- One of two upright plates that hold a 9 g nose camera between the decks of a small aircraft; the same piece should serve left and right.
- Datum: top of the lower deck, directly below the camera's pivot; x aft, y up, in mm.
- Camera: 19 mm wide. Each side has M2 threads at (0, 18), the pivot, and 5.5 mm below it when level.
- Tilt: by hand from level to 40 degrees up, with a positive stop at both ends, then held by friction.
- Decks: lower 3 mm thick, upper 2 mm, 35 mm apart.
- Slots for this plate, 2.6 x 5.52 mm with relieved corners: lower deck at x = 12.5 and 25, upper deck at x = 12.5.
- The aim must not shift under vibration.
- 4,000 a year.

Holding the aim matters more than strength with a 9 g camera. A flat plate with tabs needs no brackets or screws of its own, so I rout it from 2.5 mm phenolic laminate. For flight it is cut from carbon-epoxy sheet.

Three tabs, 5.5 mm long, enter the deck slots with 0.02 mm of play fore and aft. The body is 35.04 mm tall against 35 mm between the decks, so the upper deck nips it when screwed down. Reliefs 1.6 mm across at the tab roots let the shoulders seat on the decks.

The pivot hole is 2.2 mm. Arc slots of the same width run at 5.5 mm radius above and below it, and on one side of the camera a second screw travels in the lower one. The slot's ends are drawn in by about 1 degree each to take up the screw's 0.1 mm play, so the stops fall at 0 and 40 degrees. The plate is the same from both faces and fits either side.

The model, in build123d:

```python
"""Camera plate. Drawn flat: x runs aft from the camera's pivot, y up from the main plate."""

import math
from build123d import *

PLATE_T = 3
TOP_T = 2
CHEEK_T = 2.5
STANDOFF_H = 35
M2_HOLE = 2.2
CAMERA_Y = -100
CAMERA_H = 18
TILT_RANGE = 40
CHEEK_NIP = 0.04  # the camera plates are so much taller than the standoffs that the top plate clamps them
CHEEK_H = STANDOFF_H + CHEEK_NIP
CHEEK_EDGE = [(-69, 0, 0), (-69, 12, 5), (-88, 12, 2), (-89.5, 16, 2), (-81, 31, 3), (-81, CHEEK_H, 0), (-101.5, CHEEK_H, 1), (-110.5, 19, 3), (-110.5, 15, 3), (-105, 0, 1)]
TILT_SLOT_R = 5.5
TAB_Y, TAB_L, TAB_RELIEF = -87.5, 5.5, 1.6
REAR_TAB_Y = -75


def rounded(corners):
    """A polygon whose corners (x, y, radius) are rounded."""
    if sum(a[0] * b[1] - b[0] * a[1] for a, b in zip(corners, corners[1:] + corners[:1])) < 0:
        corners = corners[::-1]
    points, bends = [Vector(x, y) for x, y, _ in corners], []
    for before, corner, after, (_, _, r) in zip(points[-1:] + points, points, points[1:] + points[:1], corners):
        back, on = (before - corner).normalized(), (after - corner).normalized()
        half = math.radians(back.get_angle(on)) / 2
        bends.append([corner + back * r / math.tan(half), corner + (back + on).normalized() * (r / math.sin(half) - r), corner + on * r / math.tan(half)] if r else [corner])
    edges = []
    for bend, following in zip(bends, bends[1:] + bends[:1]):
        edges += [Edge.make_three_point_arc(*bend)] if len(bend) > 1 else []
        edges.append(Edge.make_line(bend[-1], following[0]))
    return Face(Wire(edges))


UP = (Align.CENTER, Align.CENTER, Align.MIN)

tabs = [(TAB_Y, CHEEK_H, TOP_T - CHEEK_NIP), (TAB_Y, 0, -PLATE_T), (REAR_TAB_Y, 0, -PLATE_T)]
with BuildPart() as plate:
    extrude(rounded([(y - CAMERA_Y, h, r) for y, h, r in CHEEK_EDGE]), CHEEK_T)
    for y, root, length in tabs:
        with Locations((y - CAMERA_Y, root + length / 2)):
            Box(TAB_L, abs(length), CHEEK_T, align=UP)
        with Locations((y - CAMERA_Y, root + math.copysign(TAB_RELIEF / 4, length))), GridLocations(TAB_L + TAB_RELIEF / 2, 1, 2, 1):
            Hole(TAB_RELIEF / 2)
    with Locations((0, CAMERA_H)):
        Hole(M2_HOLE / 2)
    play = math.degrees((M2_HOLE - 2) / 2 / TILT_SLOT_R)
    with BuildSketch():
        for upright in (90, 270):
            SlotArc(Edge.make_circle(TILT_SLOT_R, Plane((0, CAMERA_H, 0)), upright - TILT_RANGE + play, upright - play), M2_HOLE)
    extrude(amount=CHEEK_T, mode=Mode.SUBTRACT)

result = plate.part
```
